To crank a dividing table by hand, the worm shaft needs about 0.8 N m while an arc is milled, and the user's force must stay under 30 N. The wheel for this sits on a 9.98 mm shaft seat with a 3 × 3 × 16 mm key; from the seat's start, the seat is 23.5 mm long and an M8 stud with washer and nut goes on to 37 mm. A minute dial with a 30 mm bore needs a bearing over the first 12 mm, on which it can be turned to zero and clamped, and a handle up to 15.8 mm thick spins on an axle with an M6 thread at the outer face. The wheel may reach 76 mm from the shaft's axis, gets wet with coolant, and is made 1,500 times a year.

The crank radius follows from the hand force: 0.8 N m at 30 N needs at least 27 mm. I take 32.5 mm, which brings the force down to about 25 N. The rim is 81 mm across, just enough to cover the handle's full thickness.

All the main forms are round, so the wheel is turned from free-cutting steel in one piece, and chrome-plated. A 29.96 mm hub carries the dial with 0.04 mm of play, and a 44 mm shoulder behind it sets the dial's place along the shaft.

The front has a recess 26 mm across and 16 mm deep. The nut and the stud's end lie inside it, at least 3 mm below the face, where they cannot catch the hand.

The keyway runs right through the 10 mm bore, so it can be broached. At 30 N on the handle the key carries 0.98/0.005 = 196 N, or about 13 MPa on its side. The handle's axle screws into an M6 thread through the 15 mm rim.

The model, in FreeCAD:

```python
"""Handwheel."""

import FreeCAD as App
import Part
from FreeCAD import Vector

EDGE = 0.5
PLAY = 0.04
SEAT_START = 122
WHEEL_SEAT_D = 10
SEAT_END = 146
KEY_W = 3
KEY_DEPTHS = (1.8, 1.4)
NECK_D = 44
DIAL_END = 134
DIAL_BORE = 30
HANDWHEEL_D, RIM_START, RIM_END, CRANK_R = 81, 147, 162, 32.5
NUT_ROOM_D = 26


def turned(*corners):
    """A body of revolution about Z from (diameter, z) corners; a third number chamfers the corner."""
    points = [Vector(c[0] / 2, 0, c[1]) for c in corners]
    section = []
    for i, (corner, point) in enumerate(zip(corners, points)):
        if len(corner) == 3:
            for neighbour in (points[i - 1], points[(i + 1) % len(points)]):
                section.append(point + (neighbour - point).normalize() * corner[2])
        else:
            section.append(point)
    profile = Part.Face(Part.makePolygon(section + section[:1]))
    return profile.revolve(Vector(0, 0, 0), Vector(0, 0, 1), 360)


hub, boss, rim, face, seat = DIAL_BORE - PLAY, *(z - SEAT_START for z in (DIAL_END, RIM_START, RIM_END, SEAT_END))
wheel = turned(
    (WHEEL_SEAT_D, 0, EDGE), (hub, 0, EDGE), (hub, boss), (NECK_D, boss, EDGE), (NECK_D, rim), (HANDWHEEL_D, rim, 1), (HANDWHEEL_D, face, 1),
    (NUT_ROOM_D, face, 1), (NUT_ROOM_D, seat), (WHEEL_SEAT_D, seat))
wheel = wheel.cut(Part.makeBox(WHEEL_SEAT_D / 2 + KEY_DEPTHS[1], KEY_W, seat, Vector(0, -KEY_W / 2, 0)))
crank = Vector(CRANK_R, 0, rim)
wheel = wheel.cut(Part.makeCylinder(6 / 2, face - rim, crank))
wheel = wheel.cut(Part.makeCone(8 / 2, 0, 8 / 2, crank))

result = wheel
Part.show(result)
```
